- A breaker's toggle hangs on this lever. A latch holds it; when released it swings 13.5 degrees forward, and the contacts open even with the handle held.
- Datum: its pivot, an 8 mm pin between loose sleeves, at most 3.6 mm apart. Positions are for the latched state.
- Toggle links: 3.4 mm apart, on a 6 mm pin 30.3 mm below and 8 mm behind the pivot. Together with the toggle stop they push forward with 1.1 kN, on a line 27.5 mm from the pivot.
- Toggle stop: a 5 mm spring pin, pressed in 19.6 mm below and 24.3 mm behind.
- Latch: holds a forward-facing edge 105.5 mm below and 15.5 mm behind. It must stay aside while the lever is down.
- Reset: an 8 mm pin on the handle, 68.5 mm below and 7.5 mm behind, presses the lever 2.6 degrees past latching.
- End stop for both ways: an 8 mm pillar, 3.5 mm below and 20.5 mm behind.
- 8,000 cycles, greased; 6,000 a year.

The long reach to the latch is useful: it cuts 1.1 kN at the links to 1,100 x 27.5 / 105.5 = 290 N at the nose. A light latch can hold that.

I blank the lever from 3 mm 16MnCr5, which fits between the links with 0.4 mm of play. It is case-hardened, because nose, cam and bores slide under load. The latching ledge is ground afterwards, since hardening distorts it. Its corner has a 1 mm radius on which the latch can slip off.

Behind the ledge, the end follows an arc about the pivot. As the lever falls, this edge keeps the latch aside.

A sloping cam faces the handle's pin for the reset. A notch open to the back straddles the pillar, and its two sides stop both swings.

The waist beside the cam is 13.5 mm deep. It bends with 290 x 47 / 91 = 150 MPa. The bores are 8.1 mm for the pivot, 6.1 mm for the links and 5 mm for the pressed pin.

CAD program (build123d, mm):

```python
"""Cradle, lying flat: x is up, y toward the front, z through the sheet.

Its outline is laid out from the handle's pivot, then moved so that the origin is the cradle's own pivot.
"""

from math import atan2, cos, degrees, dist, radians, sin, sqrt
from build123d import *

BACK = 142
CRADLE_SWING = 13.5
CRADLE_RESET = 2.6
HARD_T = 3
PIN = 8
PIN_HOLE = 8.1
LINK_PIN_HOLE = 6.1
CROSSBAR = (-22, -38)
CRADLE_PIVOT = (34.5, 32.5)
RESET_PIN = (-34, 25)
UPPER_LINK, LOWER_LINK, LUG, LINK_HALF = 29, 33, (38, 2), 7
TOGGLE_LEAN = 11
TOGGLE_SHORT = 7
STOP_PIN = 5


def turned(point, angle, about=(0, 0)):
    """The point turned about the origin, then moved to about."""
    c, s = cos(radians(angle)), sin(radians(angle))
    return (about[0] + c * point[0] - s * point[1], about[1] + s * point[0] + c * point[1], *point[2:])


def heading(a, b):
    return degrees(atan2(b[1] - a[1], b[0] - a[0]))


def own(corners, origin):
    return [(c[0] - origin[0], c[1] - origin[1], *c[2:]) for c in corners]


LUG_ON, KNEE_ON = turned(LUG, 0, CROSSBAR), turned((UPPER_LINK, 0), TOGGLE_SHORT)
TOP = turned((0, KNEE_ON[0] + sqrt(LOWER_LINK**2 - KNEE_ON[1] ** 2)), TOGGLE_LEAN, LUG_ON)
KNEE_STOP = turned((LINK_HALF + STOP_PIN / 2, -17), TOGGLE_LEAN - TOGGLE_SHORT, TOP)
CRADLE_STOP = (31, 12)
LEDGE, NOSE, NOSE_R, CAM = 17, -71, 1, 51  # the cradle's latch face, its end, and the way that its reset cam faces
CRADLE_R, STOP_R, STOP_WAY = dist(CRADLE_PIVOT, (NOSE, LEDGE)), dist(CRADLE_PIVOT, CRADLE_STOP), heading(CRADLE_PIVOT, CRADLE_STOP)
CRADLE = own([(41, 39.7, 7.1), (27.3, 39.7, 7.1), (27.3, 28, 3), (14, 28, 8), (TOP[0] + 3, TOP[1] + 6.5, 6), (TOP[0] - 4, TOP[1] + 6.5, 6), (-21.5, 14.5, 6),
              turned((-PIN / 2, -11, 4.5), CAM, RESET_PIN), turned((-PIN / 2, 4.5, 1.5), CAM, RESET_PIN), (NOSE + 6, LEDGE + 1.5, 1), (NOSE + 5, LEDGE, 0.8), (NOSE, LEDGE, NOSE_R),
              *[turned((CRADLE_R / cos(radians(a)), 0, r), heading(CRADLE_PIVOT, (NOSE, LEDGE)) + CRADLE_SWING - a, CRADLE_PIVOT) for a, r in ((CRADLE_SWING / 2, 90), (0, 1.5))],
              (-56, -6, 4), (-44, 2, 8), (-20, 1, 6), (-11, 6, 8), (2, 6, 8), (12, 2, 5),
              *[turned((STOP_R + u, -PIN / 2 - 0.1, r), STOP_WAY - CRADLE_RESET, CRADLE_PIVOT) for u, r in ((9, 5), (-PIN / 2 - 1, 3))],
              *[turned((STOP_R + u, PIN / 2 + v, r), STOP_WAY + CRADLE_SWING, CRADLE_PIVOT) for u, v, r in ((-PIN / 2 - 1, 0, 3), (4, 0, 2), (4, 9, 4))]], CRADLE_PIVOT)
CUT = Mode.SUBTRACT


def profile(corners, plane=Plane.XY):
    """A face from corners (x, y) or (x, y, radius), whose normal is the plane's."""
    with BuildSketch() as sketch:
        with BuildLine():
            FilletPolyline([c[:2] for c in corners], radius=[(*c, 0)[2] for c in corners], close=True)
        make_face()
    face = sketch.face()
    return plane.location * (face if face.normal_at().Z > 0 else -face)


def holes(places, d):
    """Through holes along z."""
    with Locations(*[p[:2] for p in places]):
        Cylinder(d / 2, 2 * BACK, mode=CUT)


with BuildPart() as cradle:
    extrude(profile(CRADLE), HARD_T)
    holes([(0, 0)], PIN_HOLE)
    holes(own([TOP], CRADLE_PIVOT), LINK_PIN_HOLE)
    holes(own([KNEE_STOP], CRADLE_PIVOT), STOP_PIN)

result = cradle.part
```
